- Function: ties a level brace to a landing leg, so that front and rear legs stay apart when a helicopter lands while sliding forward.
- Datum: the crossing of leg axis and brace axis, which stand at 90°.
- Leg: tube 22 mm outside, passing right through; this joint may be permanent.
- Brace: tube 22 × 1 mm, its end 13 mm from the crossing. The fittings at its two ends must be turned into line with each other before they slide onto the legs.
- On the leg, the next fitting begins 38 mm below the crossing, and a cable strap may end 22 mm above it.
- Load: 94 N fore and aft at the skid, 88 mm below the crossing. The leg is glued there, which keeps it from tilting. Its top, 252 mm above the crossing, is clamped on a tube that runs crosswise, and turns round that tube if the clamp slips.
- Wet grass, grit, sun.
- Yearly need: 240.

Two tubes meet here, and only the brace's joint has to be adjusted. So the leg gets a plain through bore of 22.2 mm for glue, and the brace gets a clamped socket, which can be turned on the tube until both fittings line up.

The leg sleeve runs from 20 mm above the crossing to 37 mm below, nearly all the room there is, for glue area. It is thicker on the lower side, 3.9 mm against 2.9.

The brace socket is 45 mm deep and stops 13 mm from the crossing, which leaves 1.9 mm of wall to the leg's bore. A slit 24 mm long ends in a cross cut, so the two cheeks can close under one M3 screw while the rest of the socket stays round.

The skid load bends the leg below and above the crossing, and the brace takes both moments. The clamp at the leg's top may slip, so the part above counts with its full 252 mm; the part below is taken as free of bending at its middle, 44 mm down. That makes 94 × (44 + 252) = 28 N m. On the 27 mm socket that is about 27 MPa, three fifths of the 45 MPa or so that PA12 bears. Powder printing makes both bores in one piece without a tool.

The part in OpenSCAD (millimetres):

```openscad
// Brace tee.

$fn = 96;

CLEAR = 3.2; // M3
LEAD_IN = 0.3;
SIDES = [1, -1]; // left, right
TUBE_D = 22;
FITTING_D = 28;
SOCKET = TUBE_D + 0.2;
TEE_STOP = 13;
BRACE_SOCKET = 58;
BRACE_PINCH = BRACE_SOCKET - 12;
// pinch bolts: from the tube's skin, across the ears
PINCH_OUT = 5;
PINCH_W = 11;
SLIT = 1.2;
// raised bands round a socket: at its pinch bolt, and at its mouth
RIB = 1.2;
RIB_W = 9;
BEAD_W = 2.5;

eps = 0.01;
out = TUBE_D / 2 + PINCH_OUT; // pinch bolt's height above the brace's axis
slit_start = BRACE_SOCKET - 24;

module along_x() {
    rotate([0, 90, 0]) children();
}

// A bearing seat or bore with its lead-in, down from z = 0.
module seat(d, depth) {
    rotate_extrude()
        polygon([[0, eps], [d / 2 + LEAD_IN, eps], [d / 2 + LEAD_IN, 0],
                 [d / 2, -LEAD_IN], [d / 2, -depth], [0, -depth]]);
}

// Raised bands round a socket of outside diameter d.
module bands(d, pinches, mouth) {
    for (z = pinches)
        translate([0, 0, z - RIB_W / 2 + 0.5])
            cylinder(h = RIB_W - 1, r = d / 2 + RIB);
    translate([0, 0, mouth - BEAD_W])
        cylinder(h = BEAD_W, r = d / 2 + RIB / 2);
}

// Ears on top of the brace socket.
module ears() {
    rotate([90, 0, 0])
        linear_extrude(PINCH_W, center = true)
            hull() {
                translate([BRACE_PINCH - 4.5, TUBE_D / 2 + 1])
                    square([9, 1]);
                for (side = SIDES)
                    translate([BRACE_PINCH + side * (4.5 - 4.4), out + 4.5 - 4.4])
                        circle(4.4);
            }
}

// Bolt hole, room for the bolt's head and nut, and the slits that let the socket close.
module pinch_cuts() {
    translate([BRACE_PINCH, 0, out])
        rotate([90, 0, 0]) {
            cylinder(h = 2 * PINCH_W, r = CLEAR / 2 + 0.1, center = true);
            translate([0, 0, PINCH_W / 2])
                cylinder(h = 1.5 * PINCH_W, r = 3.4);
            translate([0, 0, -2 * PINCH_W])
                cylinder(h = 1.5 * PINCH_W, r = 3.4);
        }
    translate([slit_start, -SLIT / 2, 0])
        cube([BRACE_SOCKET - slit_start + eps, SLIT, TUBE_D]);
    translate([slit_start, -TUBE_D, 2])
        cube([SLIT, 2 * TUBE_D, TUBE_D - 2]);
}

difference() {
    union() {
        rotate_extrude()
            polygon([[0, 20], [FITTING_D / 2, 20], [FITTING_D / 2 + 1, -12],
                     [FITTING_D / 2 + 1, -37], [0, -37]]);
        along_x() {
            cylinder(h = BRACE_SOCKET, d = FITTING_D - 1);
            bands(FITTING_D - 1, [BRACE_PINCH - 20, BRACE_PINCH], BRACE_SOCKET);
        }
        mirror([0, 0, 1]) bands(FITTING_D + 2, [], 37);
        ears();
    }
    pinch_cuts();
    translate([BRACE_SOCKET, 0, 0])
        along_x() seat(SOCKET, BRACE_SOCKET - TEE_STOP);
    translate([0, 0, 20]) seat(SOCKET, 60);
}
```
